Round the outside of a 22-pole motor, the magnets need a part that closes their magnetic circuit and carries them; 5,000 a year are wanted. Heights are from the motor's mounting face: the magnets span 10.7 to 21.7 mm with their backs on a 37.96 mm diameter, an aluminium cap above offers a spigot of that same diameter from 21 mm up to a flat face at 23.8 mm, and a fixed rim 40 mm across ends at 9.1 mm and must not be touched. Half a pole's flux is 15 µWb, the torque to pass into the cap is 0.25 N m, and the motor may not exceed 45 mm in diameter.

The flux has to run round from pole to pole, so this must be magnetic steel. Plain S235 does, because the field in it hardly changes as it turns with the magnets.

A wall of 1 mm along 11 mm of magnet carries 15 µWb / 11 mm² = 1.4 T before leakage, which mild steel can take. The ring is therefore 38 mm inside and 40 mm outside, in line with the fixed rim below and well within the 45 mm.

It runs from the cap's face at 23.8 mm down to 9.6 mm. That covers the magnets with 1.1 mm to spare and leaves a running gap of 0.5 mm.

The bore leaves 0.02 mm a side for adhesive. At 0.25 N m the bond to the spigot sees 13 N all round, which is very little.

I turn it on the end of a tube and part it off at the lower edge, which seats on nothing. A 0.3 mm chamfer at the top leads it onto the spigot.

The part in CadQuery (millimetres):

```python
"""Flux ring."""

import cadquery as cq

DRUM_D = 40
RING_TOP, RING_Z = 23.8, 9.6
LEAD_IN, EDGE = 0.3, 0.15  # chamfers of fits and of plain edges
RING_BORE = 38

ring = (
    cq.Workplane("XY", origin=(0, 0, RING_Z))
    .circle(DRUM_D / 2)
    .circle(RING_BORE / 2)
    .extrude(RING_TOP - RING_Z)
    .faces(">Z")
    .edges(cq.selectors.RadiusNthSelector(0))
    .chamfer(LEAD_IN)
    .faces("<Z")
    .edges(cq.selectors.RadiusNthSelector(-1))
    .chamfer(EDGE)
)

result = ring
```
